This block ties three wheel drives and a lift guide to a base plate. Datum: vertical axis, underside. 20 a year; liquid drips on it.

- Base plate: collar 22 x 25 x 4 mm; M5 threads at radius 38, azimuths 60/180/300°; bosses 14 mm across, 3.4 high, at radius 37, azimuths 0/120/240°.
- On the bosses: bushes 15 x 45 mm for three 8 mm rods, which are fixed in one printed plate.
- Actuator on the axis: body 15 x 18 up to 19.7, then a 12 mm square tube through the top.
- Drive plugs: 31 mm cylinders at 60/180/300°. Each axis passes radius 152, height 103, and falls inward at 35°; the plug ends 148 mm along it. A 10.4 mm fork in its end straddles the M5 screw, out to radius 43. Bending: 1 N m each.
- Spring threads, M4, at height 48: (53.4, 27.7), (-50.7, -34.2), (55.7, -22.6).
- Moving parts come down to height 51.

Three slanting sockets in one block would mean several set-ups on a mill. Printed in PETG they cost nothing extra, and 20 a year don't pay for a mould.

The bushes set the height: 3.4 + 45 mm needs 48.4, so the body is 48 mm high and a 2 mm curb round each guide holds the lip that shuts its bush in. The curbs, with another round the actuator's opening, also turn liquid away.

Three rods in three tight bushes would bind. The first seat grips with crush ribs, and the other two leave 0.4 mm a side.

At 135 mm across, the body holds each plug over about 45 mm along its axis. The sockets are 31.4 mm wide, leaving room for adhesive. A 10 mm web stands in each one round the M5 hole; it clocks the plug and keeps adhesive off the screw.

The actuator's well is 22 mm deep and closes over another 7 mm to a 13 mm square neck, so its roof prints without support. The lower rim is cut back by 18 mm at 45°.

The model, in CadQuery:

```python
"""Motor carrier."""

import math
import cadquery as cq

LOW = (True, True, False)
FIT = 0.2  # play a side where printed pieces plug together
RIBS, RIB_D, RIB_CRUSH = 6, 2, 0.1  # crush ribs that grip a bought part in a printed seat
EDGE = 0.5
CLEAR = {3: 3.4, 4: 4.5, 5: 5.5}  # ISO 273 clearance holes
NUT_H = 3.2
INSERT_L = {3: 4, 4: 6, 5: 7}  # heat-set inserts, in holes of the thread + 1
RAIL_H = 20
CASE_H = 32  # the board's case with its lid, under the rails
RAIL_TOP = CASE_H + RAIL_H
BASE_T = 8
COLLAR_L = 22
COLLAR_W = 25
CARRIER_D = 135
CARRIER_H, CARRIER_UNDERCUT = 48, 18
CARRIER_Z = RAIL_TOP + BASE_T
CARRIER_TOP = CARRIER_Z + CARRIER_H
CARRIER_SCREW_R = 38
WEB_W, WEB_R = 10, 43  # a web round each screw stands in the cradle's socket, and keys the cradle
WELL_H, WELL_ROOF = 22, 7  # room for the actuator's body, under a roof that closes in on its tube
CURB_H, CURB_W = 2, 2.5  # rims that keep liquid out of the well and the guides
DRIVE_AZIMUTHS = (60, 180, 300)
DRIVE_TILT = 35
WHEEL_R, WHEEL_Z = 152, RAIL_TOP + 111  # both rows of rollers run level on a ball of 430
MOTOR_FACE = -43
SEAM = 0.3
CRADLE_D = 31
CRADLE_END = -105
ARM_AZIMUTHS = (0, 120, 240)
LIFT_RANGE, LIFT_SPARE = (-10, 20), 3  # spare: under the lowered spider, so that the end switch trips first
SPIDER_H = 20
SPIDER_Z = CARRIER_TOP - LIFT_RANGE[0] + LIFT_SPARE
SPIDER_TOP = SPIDER_Z + SPIDER_H
ARM_SCREW_R = 37
ACTUATOR_TUBE = 12
BUSH_D = 15
BUSH_L = 45
BUSH_BOSS_H = 3.4
BUSH_LIP = 1
BUSH_FLOAT, BUSH_END_PLAY = 0.4, 0.6  # a side, round a floating bush; under the lip, which must not centre it
SPRING_D = 6
SPRING_WIRE = 0.7
SPRING_L = 71.5
CLIP_SPAN = 10.6
UPPER_EYE_H = 11
LOWER_EYE_H = 6
CLIPPED_SPRINGS = [((-34, 24), 254, -1, -1), ((-2.5, -42.5), 9, 1, -1)]  # upper screw, heading, side of the upper and the lower ear
LOOPED_SPRING = ((-1.5, 44.5), 343)  # upper screw, heading
POST_NUTS, LOOP_GAP = 3, 3.4  # each loop lies between its screw's head and a stack of jammed nuts
POST_H = POST_NUTS * NUT_H + LOOP_GAP


def drive_frame(azimuth):
    """At a wheel's centre: z along the motor's shaft, x towards the ball."""
    tilt = math.radians(DRIVE_TILT)
    return cq.Plane(
        origin=polar(WHEEL_R, azimuth, WHEEL_Z),
        xDir=polar(-math.sin(tilt), azimuth, math.cos(tilt)),
        normal=polar(math.cos(tilt), azimuth, math.sin(tilt)),
    )


def polar(radius, azimuth, z=0):
    return cq.Vector(radius * math.cos(math.radians(azimuth)), radius * math.sin(math.radians(azimuth)), z)


def spring_layout():
    """For each spring: upper hook, lower hook, upper screw, lower screw, heading."""
    loop = (SPRING_D - SPRING_WIRE) / 2
    (x, y), heading = LOOPED_SPRING
    top, bottom = SPIDER_TOP + POST_H - LOOP_GAP / 2, CARRIER_TOP + POST_H - LOOP_GAP / 2
    run = polar(math.sqrt((SPRING_L - 2 * loop) ** 2 - (top - bottom) ** 2), heading, bottom - top)
    upper, over = cq.Vector(x, y, top), run.normalized() * loop
    rows = [(upper - over, upper + run + over, upper, upper + run, heading)]
    for (x, y), heading, upper_side, lower_side in CLIPPED_SPRINGS:
        upper = cq.Vector(x, y, SPIDER_TOP + UPPER_EYE_H)
        ear, drop = polar(CLIP_SPAN / 2, heading + 90), upper.z - CARRIER_TOP - LOWER_EYE_H
        hook = upper + ear * upper_side
        far = hook + polar(math.sqrt(SPRING_L ** 2 - drop ** 2), heading, -drop)
        rows.append((hook, far, upper, far - ear * lower_side, heading))
    return rows


SPRINGS = spring_layout()


def ribbed_seat(d, depth):
    """The room for a bought part of diameter d, gripped by crush ribs."""
    ribs = (
        cq.Workplane("XY")
        .polarArray((d + RIB_D) / 2 - RIB_CRUSH, 0, 360, RIBS)
        .circle(RIB_D / 2)
        .extrude(depth)
    )
    return cq.Workplane("XY").circle(d / 2 + FIT).extrude(depth).cut(ribs)


def socket_web(azimuth):
    """The carrier's web in a cradle's socket."""
    return (
        cq.Workplane("XY")
        .box(WEB_R, WEB_W, CARRIER_H, centered=(False, True, False))
        .rotate((0, 0, 0), (0, 0, 1), azimuth)
    )


def cradle_socket(azimuth):
    return (
        cq.Workplane(drive_frame(azimuth))
        .workplane(offset=MOTOR_FACE + CRADLE_END)
        .circle(CRADLE_D / 2 + FIT)
        .extrude(-CRADLE_END)
        .translate((0, 0, -CARRIER_Z))
        .cut(socket_web(azimuth))
    )


neck, lip = ACTUATOR_TUBE + 2 * EDGE, BUSH_BOSS_H + BUSH_L - SEAM + BUSH_END_PLAY
guides = [polar(ARM_SCREW_R, azimuth) for azimuth in ARM_AZIMUTHS]
top_plane = cq.Workplane("XY", origin=(0, 0, CARRIER_H))

carrier = cq.Workplane("XY").circle(CARRIER_D / 2).extrude(CARRIER_H).faces("<Z").edges().chamfer(CARRIER_UNDERCUT)

# curbs
well_curb = (
    cq.Workplane("XY", origin=(0, 0, CARRIER_H))
    .rect(neck + 2 * CURB_W, neck + 2 * CURB_W)
    .extrude(CURB_H)
    .edges("|Z")
    .fillet(CURB_W)
)
guide_curbs = (
    cq.Workplane("XY", origin=(0, 0, CARRIER_H))
    .pushPoints(guides)
    .circle(BUSH_D / 2 + CURB_W)
    .extrude(CURB_H)
)
carrier = carrier.union(well_curb).union(guide_curbs)

carrier = (
    carrier.cut(cq.Workplane("XY").box(COLLAR_L + 2 * FIT, COLLAR_W + 2 * FIT, WELL_H, centered=LOW))
    .faces("<Z")
    .edges("%LINE")
    .chamfer(EDGE)
)
roof = (
    cq.Workplane("XY", origin=(0, 0, WELL_H))
    .rect(COLLAR_L + 2 * FIT, COLLAR_W + 2 * FIT)
    .workplane(offset=WELL_ROOF)
    .rect(neck, neck)
    .loft(ruled=True)
)
carrier = carrier.cut(roof).cut(cq.Workplane("XY").box(neck, neck, CARRIER_H + CURB_H, centered=LOW))

for azimuth in DRIVE_AZIMUTHS:
    carrier = carrier.cut(cradle_socket(azimuth))

carrier = (
    carrier.copyWorkplane(top_plane)
    .polarArray(CARRIER_SCREW_R, DRIVE_AZIMUTHS[0], 360, 3)
    .hole(CLEAR[5], CARRIER_H)
)
carrier = (
    carrier.copyWorkplane(top_plane)
    .pushPoints([(screw.x, screw.y) for _, _, _, screw, _ in SPRINGS])
    .cboreHole(CLEAR[4], 5, INSERT_L[4], INSERT_L[4] + 3)
)

# The first bush is gripped and leads; the other two float, so that the three rods can't bind
carrier = carrier.cut(ribbed_seat(BUSH_D, lip - FIT).translate(guides[0]))
carrier = carrier.cut(
    cq.Workplane("XY").pushPoints(guides[1:]).circle(BUSH_D / 2 + BUSH_FLOAT).extrude(lip - BUSH_FLOAT)
)
for guide, play in zip(guides, (FIT, BUSH_FLOAT, BUSH_FLOAT)):
    mouth = cq.Solid.makeCone(BUSH_D / 2 + play + EDGE, BUSH_D / 2 + play - EDGE, 2 * EDGE, pnt=guide)
    bore = cq.Workplane("XY").pushPoints([guide]).circle(BUSH_D / 2 - BUSH_LIP).extrude(CARRIER_H + CURB_H)
    # the lip stands over the bush's chamfer
    shoulder = cq.Solid.makeCone(
        BUSH_D / 2 + play, BUSH_D / 2 - BUSH_LIP, BUSH_LIP + play, pnt=guide + cq.Vector(0, 0, lip - play)
    )
    carrier = carrier.cut(cq.Workplane(obj=mouth)).cut(bore).cut(cq.Workplane(obj=shoulder))

result = carrier
```
